- Smooth cover under a keyboard tray, where a seated operator's knees may touch.
- Datum: front edge and underside of the tray's floor plate, 457 wide and 275 deep.
- A support tongue, 82 wide and 6 thick, runs along the middle of the underside from the rear to 6 mm from the front edge.
- A hand grip fills the first 36 mm behind the front edge, 162 wide.
- A screw head, 12 across, sits under the tongue 241 behind the front edge and must stay within reach.
- Knee room: at most 30 mm below the floor plate.
- Bumps from knees; no lasting load. Indoors.
- Quantity: 120 a year.

A large, thin, shallow shell at 120 a year suits thermoforming: one raised tool, 2 mm ABS sheet, and a router to trim it. An injection mould of this size would serve too few parts.

The shell is 420 x 230 and starts 40 behind the front edge, 4 clear of the grip. A flat rim 12 wide takes the glue. Inside it the dish falls to 21 below the floor plate, within the knee room, and leaves 13 mm under the tongue.

Its sides lean well outward, 71 mm over the depth at the ends and 28 at front and rear. It lifts off the tool easily and offers knees no steep side.

The tongue has to cross the rim twice, so the router cuts a notch 96 wide at front and rear, 7 wider than the tongue on each side. The rear notch runs far enough forward to leave the screw head open.

The model, in CadQuery:

```python
"""Tray belly. Origin on the axis about which the tray folds: the floor plate's front edge is at y = -317, its underside at z = -60."""

import cadquery as cq

COLUMN_W = 96
FOLD_WASHER_T = 2
TRAY_Z = -60
YOKE_T = 6
YOKE_X = COLUMN_W / 2 + FOLD_WASHER_T + YOKE_T
BELLY = (420, 230)
BELLY_Y = -162
BELLY_H = 21
BELLY_T = 2
DISH_RIM = (396, 206)
DISH_FLOOR = (254, 150)
BELLY_R = 24
DISH_R = 20
BELLY_NOTCH = (2 * YOKE_X - 16, 60)
BELLY_NOTCH_R = 5
BELLY_NOTCH_YS = (-54, -284)


def belly_dish(lift):
    """The belly's outside; lifted by its thickness, its inside."""
    rim = cq.Sketch().rect(*DISH_RIM).vertices().fillet(DISH_R)
    floor = cq.Sketch().rect(*DISH_FLOOR).vertices().fillet(DISH_R)
    return (
        cq.Workplane("XY")
        .placeSketch(
            rim.moved(cq.Location(cq.Vector(0, 0, -BELLY_T))),
            floor.moved(cq.Location(cq.Vector(0, 0, -BELLY_H))),
        )
        .loft()
        .translate((0, BELLY_Y, TRAY_Z + lift))
    )


notches = (
    cq.Workplane("XY", origin=(0, 0, TRAY_Z - BELLY_H))
    .pushPoints([(0, y) for y in BELLY_NOTCH_YS])
    .rect(*BELLY_NOTCH)
    .extrude(BELLY_H)
    .edges("|Z")
    .fillet(BELLY_NOTCH_R)
)

belly = (
    cq.Workplane("XY", origin=(0, BELLY_Y, TRAY_Z - BELLY_T))
    .rect(*BELLY)
    .extrude(BELLY_T)
    .edges("|Z")
    .fillet(BELLY_R)
    .union(belly_dish(0))
    .cut(belly_dish(BELLY_T))
    .cut(notches)
)

result = belly
```
